The foot pedal of a floor jack swings through 39 degrees on this part, which spans the frame. From the jack's middle plane, the side plates lie from 90 to 102 mm on each side, with 20 mm holes; the pedal has a 12 mm thick toe plate centred 40 mm to the right, with a 20.1 mm hole and a 5 mm cross hole through its hub, and a second eye from 81 to 89 mm on the right with a 20.4 mm hole. Up to 3 kN acts across the part at the toe plate. It is fitted from the right once the pedal is in place, must not creep out sideways, and works in grit and water; 400 are wanted yearly.

The toe plate sits 130 mm from one side plate and 50 mm from the other, so 3 kN bends the shaft with 108 Nm. The 5 mm cross hole is at the same place. Even with the hole in its worst direction the 19.9 mm section sees 244 MPa, well within 42CrMo4. It is bright bar, grooved, cross drilled and ground.

A spring pin through the cross hole fixes shaft and pedal together, so the shaft turns in the side plates, with 0.1 mm of play.

One circlip is enough. It lies in a groove 102.5 mm to the right, just outside the plate, and stops the shaft moving left. To the right, the pinned pedal's second eye meets the side plate after 1 mm. The left end is flush with the frame, and both ends are chamfered.

CAD program (OpenSCAD, mm):

```openscad
// Pedal shaft. It is pinned to the pedal's toe and turns in the side plates: flush on the left, with a circlip on the right

$fn = 96;

PLAY = 0.1;  // off every pin and shaft
GAP = 0.5;  // end float between neighbours
INNER_X = 90;
PLATE_T = 12;
OUTER_X = INNER_X + PLATE_T;
FAST_AT = 40;
HINGE_D = 20;
STOP_PIN_D = 5;
CIRCLIP = [19, 1.3];  // DIN 471 for HINGE_D: groove, its width

// A solid about z, from the corners of its half section as [diameter, z].
module turned(corners) {
    rotate_extrude()
        polygon([for (c = corners) [c[0] / 2, c[1]]]);
}

// The corners of a DIN 471 groove that starts at z.
function clip_groove(d, z) =
    let (root = CIRCLIP[0], width = CIRCLIP[1])
    [[d, z], [root, z], [root, z + width], [d, z + width]];

function pin_end(d, z) = [[d, z - 1], [d - 2, z], [0, z]];

module shaft() {
    d = HINGE_D - PLAY;
    turned(concat(
        [[0, -OUTER_X], [d - 2, -OUTER_X], [d, 1 - OUTER_X]],
        clip_groove(d, OUTER_X + GAP),
        pin_end(d, OUTER_X + 5)
    ));
}

module cross_hole() {
    translate([0, 0, FAST_AT])
        rotate([90, 0, 0])
            cylinder(d = STOP_PIN_D, h = 2 * HINGE_D, center = true);
}

difference() {
    shaft();
    cross_hole();
}
```
